The rear coil ends of a servo motor carry up to 320 V and lie close to a brake and an aluminium housing. Cover them. Heights start at the rear face of the stator stack, angles anticlockwise from +x with +y up.

A ring-shaped circuit board, 111.2 mm outside and 74.4 mm inside, lies between heights 11.5 and 13.1. Soldered pins stand up to 15. The board has two 2.1 mm holes for locating this part, at radius 53.3, at 67° and 249°. Three 1.8 mm leads leave rearward at radius 53.6, at 82°, 90° and 98°. A temperature probe, 3.5 mm across, stands at radius 46, 120°, up to height 14.1, with two thin leads.

The housing's bore is 116 mm and the brake begins at height 19. The shaft and a 46 mm hub pass through the middle. The whole is varnished afterwards. It sees up to 130 °C. Annual need: 12,000.

There are 4 mm between the pin tips and the brake, and 2.4 mm between the board's rim and the bore. A thin moulded hood fits both. I use glass-filled PA6 of V0 grade, for the heat and the live parts.

The hood is 115 mm across and 17 mm high, with 1.5 mm walls. Its ceiling clears the pins by 0.5 mm, and 2 mm remain to the brake. The outer wall goes down to the stack and stands between the coils and the housing. At the inner edge a lip 7 mm deep reaches below the board, so the soldered ends of the pins are closed off from the shaft side too. Below the lip, the coil wire wrapped round the inner pins stays open toward the shaft, with 4 mm of air to the rotor.

Two 1.8 mm pegs reach down into the board's holes. The holes aren't quite opposite, so the hood fits only one way and its lead holes always meet the leads. The probe has a larger opening, 6.5 mm across. The outer wall leans 1° and the part draws straight off its core.

CAD program (CadQuery, mm):

```python
"""End-turn cover."""

import math
import cadquery as cq

DRAFT_IN = 3
CHEEK_H = 11.5
LEAD_R = 53.6
LEAD_STEP = 8
PROBE_D = 3.5
PROBE_R = 46
PROBE_ANGLE = 120
HOOD_OD, HOOD_ID, HOOD_H, HOOD_T, HOOD_LIP = 115, 71, 17, 1.5, 7  # end-turn cover
HOOD_PEG_D, HOOD_PEG_R, HOOD_PEG_ANGLES = 1.8, 53.3, (67, 249)  # two pegs clock it in the board, one way only


def slope(angle, length):
    return length * math.tan(math.radians(angle))


def polar(radius, angle):
    return radius * math.cos(math.radians(angle)), radius * math.sin(math.radians(angle))


def bosses(points, d, top, foot, draft):
    """Drafted posts, d across at `top` and wider at `foot`."""
    post = cq.Solid.makeCone(d / 2, d / 2 + slope(draft, foot - top), foot - top, cq.Vector(0, 0, top))
    return cq.Workplane("XY").pushPoints(points).eachpoint(lambda loc: post.moved(loc))


LEAD_PADS = [polar(LEAD_R, 90 + k * LEAD_STEP) for k in (1, 0, -1)]  # U, V, W
HOOD_PEGS = [polar(HOOD_PEG_R, angle) for angle in HOOD_PEG_ANGLES]

outer, inner, lean = HOOD_OD / 2, HOOD_ID / 2, slope(1, HOOD_H)
floor = HOOD_H - HOOD_T
hood = (
    cq.Workplane("XZ")
    .polyline([
        (outer, 0),
        (outer - lean, HOOD_H),
        (inner + 0.15, HOOD_H),
        (inner, HOOD_H - HOOD_LIP),
        (inner + HOOD_T - 0.1, HOOD_H - HOOD_LIP),
        (inner + HOOD_T + 0.05, floor),
        (outer - HOOD_T - lean, floor),
        (outer - HOOD_T, 0),
    ])
    .close()
    .revolve(360, (0, 0, 0), (0, 1, 0))
)
hood = hood.faces(">Z").edges("%CIRCLE").fillet(2)
hood = hood.edges("%CIRCLE").filter(lambda e: abs(e.Center().z - floor) < 0.01).fillet(0.8)

hood = (
    hood.union(bosses(HOOD_PEGS, HOOD_PEG_D, CHEEK_H + 0.1, floor, DRAFT_IN))
    .cut(bosses(LEAD_PADS, 2.4, floor - 1, HOOD_H, DRAFT_IN))
    .cut(bosses([polar(PROBE_R + 1, PROBE_ANGLE)], PROBE_D + 3, floor, HOOD_H, DRAFT_IN))
)

result = hood
```
